Four liquid bottles for a lab analyser stand in an open carrier, and this part is its floor and sides. Full, they bring about 10 kg. Two flat end plates, 242 mm wide, stand 244 mm apart and are drawn together by four 12 mm round bars. Taking the middle of the carrier at bench level as datum, the bars lie 109.7 mm to each side, at heights 28.3 and 118.7 mm. The end plates reach from 17 to 130 mm high with 18 mm corners, and should stand slightly proud. Four rubber feet, 30 mm across at the seat, with M4 studs go 88 mm to each side and 112 mm along each way, their seats 18 mm above the bench. One long side needs two 16 mm sockets at height 62 mm, 98 mm one way and 20 mm the other from the middle. Annual need: 150.

The bars already run through all four corners, so the tray can wrap round them and need no fixings of its own. I take 1.5 mm DC01 steel, laser-cut flat with all holes and then rolled at four corners. Steel keeps the floor stiff at this thickness, and white paint protects it.

The outer corner radius is 16 mm, so the inner one is 14.5 mm. Each bar's far side comes to within about 0.4 mm of that curve, and so the bars locate the tray. A 17 mm radius would keep an even 1 mm inside the end plates' corners, but would leave the bars only 0.03 mm: the paint alone takes 0.06 mm or more, and rolled corners scatter by some tenths. The tray is 240 mm wide and stands 1 mm inside the end plates' outline along its flat sides and 0.6 mm at the corners, so the plates stand proud. Its 244 mm length fills the space between them.

The sides rise 111 mm and turn inward at the top, ending 20 mm in from each side. These returns go round the upper bars and stiffen the edge. The floor has four 4.5 mm holes for the feet, and one side two 16.2 mm holes for the sockets. The 30 mm feet do not clear plain end plates: each reaches 5 mm under a plate whose lower edge hangs 1 mm below the foot's seat. I therefore ask the end plates' designer for a pocket over each foot, 88 mm to each side, in the inner face and open at the lower edge: 26 mm wide, 1.5 mm high and 6 mm deep into the plate's 8 mm. It clears the foot by 1 mm at its end and 0.5 mm above, and the 2 mm left outside keeps the plate's outline. Without these pockets the feet do not fit.

The model, in build123d:

```python
"""Station tray."""

import math
from build123d import *

X, Y, Z = Vector(1, 0, 0), Vector(0, 1, 0), Vector(0, 0, 1)
CUT = Mode.SUBTRACT
CLEAR = {1.6: 1.8, 2: 2.4, 2.5: 2.9, 3: 3.4, 4: 4.5, 5: 5.5, 6: 6.6}


def grid(xs, ys, zs):
    return [(x, y, z) for x in xs for y in ys for z in zs]


STATION_D, STATION_L, STATION_LOW, STATION_TOP, STATION_R, STATION_END, TRAY_T = 242, 260, 17, 130, 18, 8, 1.5
STATION_FEET = grid((-88, 88), (-112, 112), [STATION_LOW + 1])
STATION_PORTS = grid([1 - STATION_D / 2], (-98, 20), [62])


def rounded_edges(points, closed=True):
    """The lines and arcs through corners (point, radius)."""
    count, runs = len(points), []
    for k, (here, radius) in enumerate(points):
        if not radius or not closed and k in (0, count - 1):
            runs.append((here, None, here))
            continue
        back, on = (points[k - 1][0] - here).normalized(), (points[(k + 1) % count][0] - here).normalized()
        half = math.acos(back.dot(on)) / 2
        reach = radius / math.tan(half)
        runs.append((here + back * reach, here + (back + on).normalized() * (radius / math.sin(half) - radius), here + on * reach))
    edges = []
    for k, (start, middle, end) in enumerate(runs):
        if middle is not None:
            edges.append(Edge.make_three_point_arc(start, middle, end))
        if (closed or k < count - 1) and (runs[(k + 1) % count][0] - end).length > 1e-6:
            edges.append(Edge.make_line(end, runs[(k + 1) % count][0]))
    return edges


def corners_at(axis, corners, level):
    lift = {"x": lambda u, v: Vector(level, u, v), "y": lambda u, v: Vector(u, level, v), "z": lambda u, v: Vector(u, v, level)}[axis]
    return [(lift(c[0], c[1]), c[2] if len(c) > 2 else 0) for c in corners]


def outline(axis, corners, level=0):
    """A sketch square to an axis, through corners (u, v) or (u, v, radius)."""
    return Face(Wire(rounded_edges(corners_at(axis, corners, level))))


def prism(axis, corners, start, end, mode=Mode.ADD):
    extrude(outline(axis, corners, start), end - start, {"x": X, "y": Y, "z": Z}[axis], mode=mode)


def drill(d, points, way, depth):
    with Locations(*[Plane(Vector(p), z_dir=way) for p in points]):
        Cylinder(d / 2, depth, align=(Align.CENTER, Align.CENTER, Align.MIN), mode=CUT)


def beside(path, by):
    """An open path of corners, moved to its left; the radii follow."""
    points, out = [Vector(c[0], c[1]) for c in path], []
    for k, c in enumerate(path):
        before = (points[max(k, 1)] - points[max(k, 1) - 1]).normalized()
        after = (points[min(k + 1, len(path) - 1)] - points[min(k + 1, len(path) - 1) - 1]).normalized()
        at = points[k] + Z.cross(before + after) * (by / (1 + before.dot(after)))
        radius = c[2] - math.copysign(1, before.cross(after).Z) * by if len(c) > 2 and c[2] else 0
        out.append((at.X, at.Y, radius))
    return out


def bent(path, thickness):
    """The section of a bent sheet that lies to the left of the path."""
    return [*path, *beside(path, thickness)[::-1]]


side, low, top, r, half = STATION_D / 2 - 1, STATION_LOW + 1, STATION_TOP - 1, STATION_R - 2, STATION_L / 2 - STATION_END  # this radius leaves 0.4 at each tie bar
with BuildPart() as tray:
    prism("y", bent([(20 - side, top), (-side, top, r), (-side, low, r), (side, low, r), (side, top, r), (side - 20, top)], TRAY_T), -half, half)
    drill(CLEAR[4], STATION_FEET, Z, TRAY_T)
    drill(16.2, STATION_PORTS, X, TRAY_T)

result = tray.part
```
